When a survey vehicle is set down on deck, a block pushes up against the thin plastic floor under its bow. Two bars inside must back that floor, one on each side of the keel line.

- The bars span 400 mm between two plastic cross supports, each 40 mm thick. These have 11 mm holes 204 mm from the keel line, 13 and 37 mm above the floor.
- The block bears on the first 285 mm of the span. At 2 g it puts 5.3 kN on each bar, evenly spread.
- Room across: from 191.5 mm, where a sonar opening ends, to 215 mm from the keel line, where the floor starts to curve up.
- Flooded with sea water, near other aluminium parts. Only the M10 screws through the supports, of stainless steel, touch the bars as metal on metal.
- Needed: 12 a year.

The free strip of floor is 23.5 mm wide, so the bar is 20 wide and gets its strength from height. Taking it as simply supported, the larger end reaction is 3.4 kN and the moment peaks at about 312 N m. A section of 20 × 50 has a modulus of 20 × 50² / 6 = 8,333 mm³, which gives 37 MPa. Aluminium 6061-T6 yields near 240.

That is plain flat bar, sawn to 400 mm, with no milling at all. The aluminium parts nearby don't touch it, but its stainless screws do, and in sea water that pair eats the aluminium. The screws are small beside the bar, which keeps the attack slow, and they must go in with thread lock, which keeps the sea out of the threads.

Each end has two M10 threads, 24 mm apart and 22 deep, to match the supports' holes. They leave 5 mm of metal to each side face. Two screws an end also keep the bar from rolling over under the load.

The part in CadQuery (millimetres):

```python
"""Keel bearer. The origin is in the bar's middle, not at the floor or the keel line; x runs along the bar, y is its height and z its width."""

import cadquery as cq

BEARER_W = 20
BEARER_H = 50
BEARER_BOLT = 12
SADDLE_T = 40
SADDLE_X = 220
PITCH = {3: 0.5, 4: 0.7, 5: 0.8, 6: 1, 8: 1.25, 10: 1.5, 12: 1.75, 16: 2, 20: 2.5}


def end_taps(body, end, span, d, depth):
    """Tapped holes in a bar's end, span to either side of its middle."""
    core = round((d - PITCH[d]) * 10 + 0.01) / 10
    core_depth = depth + 3 * PITCH[d]
    places = [(span, 0), (-span, 0)]
    return (
        body.faces(end)
        .workplane(origin=(0, 0, 0))
        .pushPoints(places)
        .hole(d, depth)
        .pushPoints(places)
        .hole(core, core_depth)
    )


BEARER_L = 2 * SADDLE_X - SADDLE_T

bearer = cq.Workplane("XY").box(BEARER_L, BEARER_H, BEARER_W)
for end in (">X", "<X"):
    bearer = end_taps(bearer, end, BEARER_BOLT, 10, 22)

result = bearer
```
